- Front wall of the tower behind a wafer aligner's chuck. It carries the edge camera in front and the control board behind.
- Datum: x back from the turning axis, y from the centre plane, z up from the tower's floor.
- Wafer: its edge can reach x 155. A 2 mm step in the floor ends at 163.5.
- End frames: front faces at x 168; M3 threads at y ±72, z 38, 78 and 103. The middle pair takes the hood's screws.
- Hood, 0.47 kg: its side rims press on the wall at y ±66 to ±80, z 27.5 to 127.5.
- Camera, 0.12 kg: its back is at x 164; M3 threads at y ±15, z 67.5 and 91.5; 3 mm dowels at y ±15, z 79.5, 3.5 proud. Its cable plug, 18 wide, is at y 34, z 106.
- Board: four spacers with M3 studs 4 long, at y ±53, z 38 and 98.
- Cover: 160 wide, 128 high, closes against the back. 300 a year.

The camera measures from this wall, so it is one flat plate of aluminium 6061-T6, milled and anodised. It is 160 x 128, to end flush with the cover.

- **Thickness:** 4. It fills the space from the camera's back to the frames, takes the whole length of the spacers' studs, and keeps its front 9 behind the worst wafer edge. It also stands 0.5 clear of the floor's step, so only the frames place it.
- **Frame screws:** four countersunk holes, with the heads 0.2 below the surface. The hood's rims lie over them, and raised heads would hold it off.
- **Camera:** two 3.03 holes fit its dowels and fix its position; four 3.4 holes only clamp. The camera's weight asks little: 0.12 x 9.81 x 13.5 mm = 16 N mm.
- **Hood:** two 3.4 holes let its screws through to the frames, which carry its weight.
- **Cable:** a slot of 28 x 10 passes the plug, so the camera can be unplugged and taken off.

CAD program (build123d, mm):

```python
"""Sensor wall. Origin: the middle of the lower edge, on the hood's side; z points into the tower."""

from build123d import *

clear_d = {3: 3.4, 4: 4.5, 5: 5.5}
slip = 0.03  # a dowel's free hole is reamed this much over
housing_h = 24
tongue_t = 8
tongue_z = housing_h + tongue_t
small_dowel_d = 3
tower_w = 160
tower_h = 160
wall_t = 4
post_y = 72
wall_screw_zs, wall_head_d, wall_head_sunk = (70, 135), 6.7, 0.2
wall_csk_d = wall_head_d + 2 * wall_head_sunk
ccd_plug_y = 34
wall_slot_at, wall_slot_l, wall_slot_w = (ccd_plug_y, 138), 28, 10
hood_screw_z = 110
camera_z = 91.5
camera_screws = [(y, z) for y in (-15, 15) for z in (8, 32)]
camera_dowels = [(y, 20) for y in (-15, 15)]
control_z = 100
control_holes = [(y, z) for y in (-53, 53) for z in (-30, 30)]
UNDER = (Align.CENTER, Align.CENTER, Align.MAX)


def facing(origin, normal):
    """A location whose z points along normal; on an upright face its y points up."""
    across = (1, 0, 0) if normal[2] else (-normal[1], normal[0], 0)
    return Plane(origin, x_dir=across, z_dir=normal).location


def underneath(points, z):
    return [facing((x, y, z), (0, 0, -1)) for x, y in points]


def bored(d, depth):
    Cylinder(d / 2, depth, align=UNDER, mode=Mode.SUBTRACT)


def countersunk(size, through, rim_d):
    bored(clear_d[size], through)
    Cone(clear_d[size] / 2, rim_d / 2, (rim_d - clear_d[size]) / 2, align=UNDER, mode=Mode.SUBTRACT)


wall_holes = [(y, z) for y in (-post_y, post_y) for z in wall_screw_zs]
hood_holes = [(y, hood_screw_z) for y in (-post_y, post_y)]


def on_wall(points, z0=0):
    return [(y, z0 + z - tongue_z) for y, z in points]


with BuildPart() as wall:
    with BuildSketch():
        Rectangle(tower_w, tower_h - tongue_z, align=(Align.CENTER, Align.MIN))
        with Locations(on_wall([wall_slot_at])):
            SlotOverall(wall_slot_l, wall_slot_w, mode=Mode.SUBTRACT)
    extrude(amount=wall_t)
    with Locations(underneath(on_wall(wall_holes), 0)):
        countersunk(3, wall_t, wall_csk_d)
    with Locations(on_wall(hood_holes) + on_wall(camera_screws, camera_z)):
        Hole(clear_d[3] / 2)
    with Locations(on_wall(camera_dowels, camera_z)):
        Hole((small_dowel_d + slip) / 2)
    with Locations(on_wall(control_holes, control_z)):
        Hole(3 / 2)

result = wall.part
```
